A torch cable carrying welding current passes through the hollow aluminium spindle of a robot's forearm. It must not wear through to metal, and gear grease must not reach it. Please design what lines this passage; 50 mm must stay clear.

Distances run backwards from the spindle's front end:
- The spindle's bore is 55 mm and ends at 155.8.
- A gear with a 55.5 mm bore follows, up to 168.
- A fixed lip seal for a 55 mm shaft sits from 190 to 198.
- A fixed guide sleeve ends at 201 and must not be touched.

In front, the forearm has a recess of 62 mm diameter whose floor lies 2.2 mm ahead of the spindle's end, with a 55 mm opening.

The lining turns with the spindle, up to 190° each way at 300°/s. It must not creep along the bore. Quantity: 1,500 a year.

Acetal insulates, slides well against the cable and resists grease. The seal's rubbing speed is only π × 0.055 m × 0.83 rev/s = 0.14 m/s, so the same plastic tube can serve as its running surface and no steel sleeve is needed.

It is turned from tube, 201.5 mm long with a 50 mm bore. The wall of 2.5 mm is all that the spindle allows. Inside the spindle the outside is 55.08 mm, for a light press. Behind it the tube is 55 mm and reaches 199.5 mm back: past the seal, and 1.5 mm short of the guide sleeve.

A rim at the front, 60 mm across and 2 mm thick, lies between the spindle's end and the floor of the forearm's recess. It stops any creep, with 0.2 mm to spare so that it does not hold the metal joint open. The bore's ends have chamfers, 1 mm in front and 0.5 mm at the rear, so the cable meets no sharp edge.

At assembly the rear end enters the seal against its lip, which faces the grease and is 1 to 2 mm smaller than the shaft when free, so 53 to 54 mm. An outer chamfer of 0.5 mm would only come down to 54 mm and could fold the lip. The last 4 mm are therefore a smooth cone from 55 down to 52 mm, whose small end lies at least 0.5 mm inside the free lip all round. The cone begins 195.5 mm back, behind the lip, which runs near the seal's front on the full 55 mm. The bore's chamfer at that end is only 0.5 mm, because one of 1 mm would meet the cone in a knife edge.

CAD program (FreeCAD, mm):

```python
"""Spindle liner. z runs forward along the spindle, whose front end is at z = 118."""

import FreeCAD as App
import Part
from FreeCAD import Vector

ROLL_BEARING = (70, 100, 13)
NIP = 0.2
LINER_SEAL = (55, 68, 8)
BARREL_BACK = 90
J4_SEAT = 133
SLOW_TEETH = (96, 108)
GEAR_COVER_H = 32
SLEEVE_BORE = 50
ROLL_BORE = 55
SLEEVE_L = 5
SPIGOT = (62, 3)
LINER_RIM = 2
LINER_LEAD = (52, 4)  # the cone on which the liner enters its seal, against the lip: small end and length
FORE_BACK = 261
Z = Vector(0, 0, 1)

SPINDLE_X = J4_SEAT + ROLL_BEARING[2]
SPINDLE_L = FORE_BACK - SPINDLE_X
LEAD_IN = 0.5


def turned(profile):
    """Revolves a profile of (diameter, z) about z."""
    points = [Vector(d / 2, 0, z) for d, z in profile]
    face = Part.Face(Part.makePolygon(points + points[:1]))
    return face.revolve(Vector(0, 0, 0), Z, 360)


def shaft(z, *steps, edge=LEAD_IN):
    """An outside profile from z through steps of (diameter, end), with its outer corners broken."""
    profile = []
    for k, (d, end) in enumerate(steps):
        low, high = k == 0 or (d - steps[k - 1][0]) * edge > 0, k == len(steps) - 1 or (d - steps[k + 1][0]) * edge > 0
        profile += [(d - 2 * edge, z), (d, z + abs(edge))] if low else [(d, z)]
        profile += [(d, end - abs(edge)), (d - 2 * edge, end)] if high else [(d, end)]
        z = end
    return profile


def bore(z, *steps, edge=LEAD_IN):
    return shaft(z, *steps, edge=-edge)


SPINDLE_START = SLOW_TEETH[1] + NIP - SPINDLE_X
LINER_START, LINER_END = BARREL_BACK - GEAR_COVER_H + SLEEVE_L + 1.5 - SPINDLE_X, SPINDLE_L + SPIGOT[1]

# profiles of (diameter, z), z rising
outside = [(LINER_LEAD[0], LINER_START), (LINER_SEAL[0], LINER_START + LINER_LEAD[1]),
           *shaft(LINER_START, (LINER_SEAL[0], SPINDLE_START), (ROLL_BORE + 0.08, LINER_END), (SPIGOT[0] - 2, LINER_END + LINER_RIM))[2:]]
inside = [(SLEEVE_BORE + 2 * LEAD_IN, LINER_START), (SLEEVE_BORE, LINER_START + LEAD_IN),  # a smaller chamfer inside the cone
          *bore(LINER_START, (SLEEVE_BORE, LINER_END + LINER_RIM), edge=1)[2:]]

liner = turned(outside + inside[::-1])

result = liner
Part.show(result)
```
